A nut is needed to set the bearing preload at the rear of a dividing head's spindle, and to stay where it is set. Lengths run backward from the rear face of the needle thrust bearing it presses on.

- The bearing's washer is 25 mm inside and 42 mm outside.
- The spindle has an M25 x 1.5 thread from 3 to 13 mm. Its plain 25 mm collar stands 0.5 mm out of the bearing, with a 23 mm relief between.
- The nut turns inside a 46 mm recess, and tools reach it only from behind.
- The body tilts in a cradle about a cross axis on the spindle line, 56 mm ahead of the datum. Nothing here may reach more than 70 mm from that axis.
- Load: preload plus up to 1,000 N of cutting force.
- It is reset when the bearings wear.
- 1,500 heads a year, one nut each.

Preload needs a fine setting that locking does not disturb, so the nut pinches its own thread. A 0.8 mm slit, cut in from one side to the middle, frees a leaf 3.2 mm thick. An M4 countersunk screw pulls the leaf toward the rest of the nut, and the two parts grip the spindle's thread from opposite sides. Loosening the screw frees the nut again.

The nut is 44 mm across, which covers the 42 mm washer and leaves 1 mm all round in the recess. No hook spanner fits there, so a pin wrench with two 4 mm pins, set 34 mm apart, turns the nut from the rear face. One pin goes in a 5 mm hole, the other in the screw's 4.5 mm hole opposite, with the screw taken out. At 10 mm thick, the nut's rear edge comes 69.4 mm from the tilt axis, just inside the limit.

The last 1 mm of bore at the bearing is opened to 25.5 mm. Without that, the thread would run onto the spindle's plain collar before the nut reached the washer.

It is turned from C45 steel, then slit, drilled and blackened.

CAD program (CadQuery, mm):

```python
"""Rear nut. z = 0 is its rear face; z runs forward, and the bearing lies at z = NUT_W."""

import cadquery as cq

EDGE = 0.5
CLEAR = {4: 4.5, 5: 5.5, 6: 6.6, 8: 9, 10: 10.5}  # clearance holes, ISO 273
TAIL_D = 25
NUT_D = 44
NUT_W = 10
NUT_HOLES_R = 17
WRENCH_D = 5
WRENCH_DEPTH = 4
NUT_SCREW_HEAD = 7.5
NUT_SLIT = 0.8
NUT_LEAF = 3.2
NUT_MOUTH_D = 25.5
NUT_MOUTH = 1

nut = (
    cq.Workplane("XY")
    .circle(NUT_D / 2)
    .extrude(NUT_W)
    .faces("|Z")
    .edges()
    .chamfer(EDGE)
)
nut = nut.faces(">Z").workplane(origin=(0, 0, 0)).hole(TAIL_D)
nut = nut.cut(
    cq.Workplane("XY", origin=(0, 0, NUT_W - NUT_MOUTH))
    .circle(NUT_MOUTH_D / 2)
    .extrude(NUT_MOUTH)
)
nut = nut.cut(
    cq.Workplane("XY", origin=(NUT_D / 2, 0, NUT_LEAF)).box(
        NUT_D, NUT_D, NUT_SLIT, centered=(True, True, False)
    )
)
# for a pin wrench
nut = (
    nut.faces("<Z")
    .workplane(origin=(-NUT_HOLES_R, 0, 0))
    .hole(WRENCH_D, WRENCH_DEPTH)
)
nut = nut.faces("<Z").workplane(origin=(NUT_HOLES_R, 0, 0)).hole(4)
nut = (
    nut.faces("<Z")
    .workplane(origin=(NUT_HOLES_R, 0, 0))
    .cskHole(CLEAR[4], NUT_SCREW_HEAD, 90, depth=NUT_LEAF)
)

result = nut
```
